Two motors sit side by side behind a robot's forearm and drive two gears on one common axis. This is the gear on the first motor's shaft. Measure from that motor's flange face, towards the shaft end.

- Shaft Ø22 from 7 to 45 mm, M6 thread in its end, key 6 × 6 × 28 centred at 26 and 2.5 mm proud.
- Driven gear: 45 teeth, module 2, 20°, at 57 to 71 mm, axis 80 mm away.
- The other motor's driven gear, Ø94, also with 45 teeth of module 2, turns on that same far axis at 33 to 47 mm and must not be touched once the motor is seated.
- The gear enters with its motor through a Ø82 opening.
- 14 N m at most, up to 3,000 rpm, greased.
- Yearly need: 300.

At 80 mm from a 45-tooth gear of module 2, the pinion has 35 teeth and a tip diameter of 74 mm.

The difficulty is the Ø94 gear in between. It leaves 80 − 47 = 33 mm around the motor's axis, less than the pinion's tip radius of 37. So the teeth stand beyond it, from 56 to 72 mm, and a slim Ø36 hub passes it with 15 mm to spare. On the way in, the pinion's teeth slide through that gear's gaps: it has the same teeth as the pinion's own driven gear, at the same 80 mm. The gears are turned until tooth faces gap.

The hub starts at the shaft's shoulder and covers the whole key. Beyond the shaft's end the bore runs on for 27 mm. A long M6 screw goes through it and, with a Ø28 washer 3 mm thick under its head, pulls the gear against the shoulder.

The teeth carry only 14/0.035 = 400 N, so 16 mm of width is ample; it overlaps the driven gear by 1 mm at each side. The piece is turned from 16MnCr5, broached, hobbed and case-hardened, and its bore is ground last. The keyway leaves 4.2 mm of hub above it.

The model, in FreeCAD:

```python
"""Pitch pinion. The motor's flange face is z = 0 and its shaft points to -z, so the brief's distances are negative here."""

import math
import FreeCAD as App
import Part
from FreeCAD import Vector

module, teeth, start, end = 2, 35, -72, -56
play = 0.05  # how much each tooth is thinned
tip, hub, top = 74 / 2, 36 / 2, -7
shaft = 22
width, height, sunk = 6, 6, 3.5  # DIN 6885 A, by shaft
edge = 0.5


def polar(radius, angle, z=0):
    return Vector(radius * math.cos(math.radians(angle)), radius * math.sin(math.radians(angle)), z)


def spin(points):
    """Revolves a half section about the z axis."""
    corners = [Vector(r, 0, z) for r, z in points]
    face = Part.Face(Part.makePolygon(corners + corners[:1]))
    return face.revolve(Vector(0, 0, 0), Vector(0, 0, 1), 360)


def tooth_angle(module, teeth, radius, play):
    """Half the angle, in radians, that a 20 degree involute tooth takes up at that radius."""
    base = module * teeth / 2 * math.cos(math.radians(20))
    involute = lambda angle: math.tan(angle) - angle
    return (math.pi / 2 - play / module) / teeth + involute(math.radians(20)) - involute(math.acos(min(base / radius, 1)))


def cut_teeth(blank):
    """Involute spur teeth, the first on +x."""
    pitch = module * teeth / 2
    radii = [pitch + module * h for h in (-1.25, 0, 1.1)]
    flank = [(r, math.degrees(tooth_angle(module, teeth, r, play))) for r in radii]
    left = [polar(r, a, start) for r, a in flank]
    right = [polar(r, 360 / teeth - a, start) for r, a in flank]
    outline = Part.Wire([
        Part.Arc(*left).toShape(),
        Part.Arc(left[2], polar(radii[2], 180 / teeth, start), right[2]).toShape(),
        Part.Arc(*right[::-1]).toShape(),
        Part.LineSegment(right[0], left[0]).toShape(),
    ])
    gap = Part.Face(outline).extrude(Vector(0, 0, end - start))
    gaps = [gap.rotated(Vector(0, 0, 0), Vector(0, 0, 1), 360 * k / teeth) for k in range(teeth)]
    return blank.cut(gaps)


# half section, with its square outside corners chamfered
bore = shaft / 2
blank = spin([
    (bore + edge, start),
    (tip - edge, start),
    (tip, start + edge),
    (tip, end - edge),
    (tip - edge, end),
    (hub, end),
    (hub, top - edge),
    (hub - edge, top),
    (bore + edge, top),
    (bore, top - edge),
    (bore, start + edge),
])
# the seam of the round faces goes where a tooth gap and the keyway remove it
blank = blank.rotated(Vector(0, 0, 0), Vector(0, 0, 1), 180 / teeth)

wheel = cut_teeth(blank)

keyway_top = shaft / 2 + height - sunk + 0.3
keyway = Part.makeBox(keyway_top, width, top - start, Vector(0, -width / 2, start))

result = wheel.cut(keyway)
Part.show(result)
```
